This piece joins two forks to the two roller brackets that climb a stacker's mast. 400 a year.

Datum: truck centre, fork top; the piece's rear face is 40 mm ahead of the load.

- Fork heels weld on behind, y 140 to 340 each side, z -68 to 100; side cheeks at y 340 to 355, up to z 350.
- Brackets, 20 mm thick, weld on in front at y 240 to 260, z -6 to 360.
- Chain lugs, from which it all hangs, weld on in front beside the brackets, y 146 to 240 each side, z 165 to 185.
- With forks down, chassis legs pass beneath: tops at z -15, y 189 to 327.
- A fixed sensor at y -100, 232 mm above the floor, must see the piece whenever the fork top is under 300 mm.
- On the rear: junction box, M5 at y 68, z 223 and 285; pallet switch, M5 at y ±36, z -5; two M12 cable glands at y -163 and -197, z 255.

Each fork carries 6.9 kN, 600 mm behind its heel.

Heels and brackets lie back to back, so the load goes almost straight through. What is left is to tie both sides together and give the welds a base. One 20 mm plate of S355 does that, laser-cut, then drilled and tapped in a jig.

It is 710 mm wide, out to the cheeks' outer faces, and reaches up to z 365, just over the brackets. Each side's moment at the front face is 6.9 x 0.66 = 4.6 kN m. Heel and bracket overlap over 106 mm of height, so it pulls with up to 2.5 kN/mm, or about 120 MPa in a 20 mm bracket. That pull crosses the plate's thickness, where ordinary S355 has no assured ductility and can tear in layers under the welds. So the plate is ordered in S355 of quality Z25 to EN 10164, whose test pieces, pulled across the thickness, must neck by 25% of their area on average before they break. It is cut, drilled and welded like ordinary S355.

The lower edge lies at z -68. That suits the heels, and it passes the sensor exactly when the fork top is at 300 mm. Over the legs the edge is notched up to z -10, from y 186 to 332, which leaves 5 mm above them and 3 mm or more beside them, but only 2.2 mm at the notches' rounded inner corners. Two slots of 34 x 18 mm lie near the top.

The model, in build123d:

```python
"""Carriage plate, drawn flat.

x runs to the truck's left (the brief's y), y up from the fork top (its z), and z forward from the rear face.
"""

from functools import cache
from build123d import *

SIDES = (1, -1)
FORK_W = 180
FORK_T = 6
FORK_Y = 250
FORK_BAR_T = 20
HEEL_H = 68
BACK_T = 20
BACK_TOP = 365
CHEEK_T = 15
HEEL_GAP = FORK_W / 2 - FORK_T - FORK_BAR_T
JUNCTION_AT, PALLET_SWITCH_AT = (68, 254), (0, -5)
RAM_Y = 180
CABLE_TRACK = 17
BULKHEAD_GLANDS, CARRIAGE_GLANDS = ([(s * CABLE_TRACK - RAM_Y, z) for s in SIDES] for z in (1018, 255))  # they grip the fork leads at both ends


def holes(points, d, plane=Plane.XY, depth=None):
    """Round holes square to a plane: through all, or blind from the plane down, with a flat bottom."""
    with Locations(*[Location(plane) * Pos(*p) for p in points]):
        if depth is None:
            Cylinder(d / 2, 5000, mode=Mode.SUBTRACT)
        else:
            Cylinder(d / 2, depth, align=(Align.CENTER, Align.CENTER, Align.MAX), mode=Mode.SUBTRACT)


def rounded(points, r):
    """A closed outline with round corners; a point's third number is its own radius."""
    with BuildSketch(mode=Mode.PRIVATE) as outline:
        turning = sum(a[0] * b[1] - b[0] * a[1] for a, b in zip(points, points[1:] + points[:1]))
        Polygon(*[p[:2] for p in (points if turning > 0 else points[::-1])], align=None)
        for p in points:
            if radius := p[2] if len(p) > 2 else r:
                fillet(outline.vertices().sort_by_distance((*p[:2], 0))[0], radius)
    return outline.sketch


JUNCTION_HOLES, SWITCH_HOLES = [(0, s * 31) for s in SIDES], [(s * 36, 0) for s in SIDES]
CARRIAGE_SCREWS = [(y + a, z + b) for (y, z), points in ((JUNCTION_AT, JUNCTION_HOLES), (PALLET_SWITCH_AT, SWITCH_HOLES)) for a, b in points]


@cache
def make_carriage_plate():  # S355 of quality Z25 to EN 10164, as the heels pull on the brackets through its thickness
    half, inner, outer = FORK_Y + FORK_W / 2 + CHEEK_T, FORK_Y - HEEL_GAP, FORK_Y + HEEL_GAP + 18  # notches over the legs and their flare
    low = [(-half, -HEEL_H), *[p for a, b in ((-outer, -inner), (inner, outer)) for p in ((a, -HEEL_H), (a, -10, 8), (b, -10, 8), (b, -HEEL_H))], (half, -HEEL_H)]
    with BuildPart() as plate:
        with BuildSketch():
            add(rounded([*low, (half, BACK_TOP, 6), (-half, BACK_TOP, 6)], 0))
            with Locations((0, BACK_TOP - 24), (0, BACK_TOP - 57)):
                RectangleRounded(34, 18, 5, mode=Mode.SUBTRACT)
        extrude(amount=BACK_T)
        holes(CARRIAGE_GLANDS, 12)
        holes(CARRIAGE_SCREWS, 5)
    return plate.part


result = make_carriage_plate()
```
